- Needed: 900 a year.
- Function: ties a toothed belt to the carriage that it pulls.
- Datum: the carriage's flat underside, and the midpoint between its two M4 screws, which are 10 apart along the belt and come from above.
- Belt: 15 wide, 3 mm pitch, teeth 1.2 high, backing 1.2 thick. It runs on edge with its middle 16 below the carriage. The foot of its teeth is 5.15 to one side of the screws' line; the teeth point toward that line.
- A plate, 28 x 27 x 2, presses on the belt's back. Its M3 holes are at ±9.5 along the belt and ±10.5 above and below its middle.
- Room: a web lies 30 below the carriage; the belt's other run is 12 away on the far side of the screws; at the end of an overrun the pulley comes within 17 of the midpoint.
- Pull: 209 N, reversing.

Friction alone would let a reversing belt creep, so the block holds it by its teeth. Eight grooves at 3 mm pitch share 209 N, or 26 N a tooth. They are 1.3 deep for teeth 1.2 high, so the belt's backing, not the tooth tips, lies on the face.

Eight pitches make the block 24 mm long, which keeps it clear of the pulley in an overrun. It reaches 29.5 below the carriage, 0.5 short of the web.

The pull acts 16 mm below the carriage and tries to tip the block. The far M4 screw then sees under 200 N. Both M4 threads are 10 deep in the top.

Four M3 threads take the pressing plate. The grooves end 8.5 from the belt's middle, just short of those holes.

Aluminium 6061 is milled from bar: one set-up cuts the grooves, and a jig guides the threads in the end.

CAD program (CadQuery, mm):

```python
"""Belt clamp. Every tooth under the plate has a groove, deeper than the tooth is high; the grooves stop short of the screws.

The origin lies 16 below the carriage's underside, level with the belt's middle, and 4 from the M4 screws' line, on the side away from the clamped belt; x runs along the belt, y toward its back and z up to the carriage.
"""

import cadquery as cq

PITCH = {3: 0.5, 4: 0.7, 5: 0.8, 6: 1.0, 8: 1.25, 12: 1.5}


def grid(us, vs):
    return [(u, v) for u in us for v in vs]


def both(size, middle=0):
    return middle - size, middle + size


def row(count, pitch, middle=0):
    return [middle + (k - (count - 1) / 2) * pitch for k in range(count)]


BELT_PITCH = 3
BELT_W = 15
PULLEY_D = 18.3
CLAMP_TEETH, GROOVE_D, GROOVE_DEEP = 8, 2, 1.3      # HTD 3M: teeth 1.2 high
CLAMP_HALF, CLAMP_GROOVES = CLAMP_TEETH * BELT_PITCH / 2, row(CLAMP_TEETH, BELT_PITCH)
CLAMP_Y = (-1, PULLEY_D / 2)
CLAMP_Z = (-13.5, 16)
CLAMP_SCREWS, CLAMP_MOUNT = grid(both(9.5), both(10.5)), grid(both(5), [4])


def tap(body, points, m, depth):
    """Blind threads in the top, drilled two pitches deeper."""
    for d, deep in ((m, depth), (m - PITCH[m], depth + 2 * PITCH[m])):
        body = body.faces(">Z").workplane(origin=(0, 0, 0)).pushPoints(points).hole(d, deep)
    return body


r, y = GROOVE_D / 2, CLAMP_Y[1] - GROOVE_DEEP + GROOVE_D / 2

slots = (
    cq.Workplane("XZ", origin=(0, y, 0))
    .pushPoints(grid(CLAMP_GROOVES, [0]))
    .slot2D(BELT_W + GROOVE_D, GROOVE_D, 90)
    .extrude(-GROOVE_DEEP)
)
rods = (
    cq.Workplane("XY", origin=(0, 0, -BELT_W / 2))
    .pushPoints(grid(CLAMP_GROOVES, [y]))
    .circle(r)
    .extrude(BELT_W)
)
balls = (
    cq.Workplane("XY")
    .pushPoints([(x, y, z) for x, z in grid(CLAMP_GROOVES, both(BELT_W / 2))])
    .sphere(r)
)

clamp = (
    cq.Workplane("XY", origin=(0, CLAMP_Y[0], CLAMP_Z[0]))
    .box(2 * CLAMP_HALF, CLAMP_Y[1] - CLAMP_Y[0], CLAMP_Z[1] - CLAMP_Z[0], centered=(True, False, False))
    .cut(slots)
    .cut(rods)
    .cut(balls)
    .faces(">Y").workplane(origin=(0, 0, 0))
    .pushPoints(CLAMP_SCREWS)
    .hole(3)
)
clamp = tap(clamp, CLAMP_MOUNT, 4, 10)

result = clamp
```
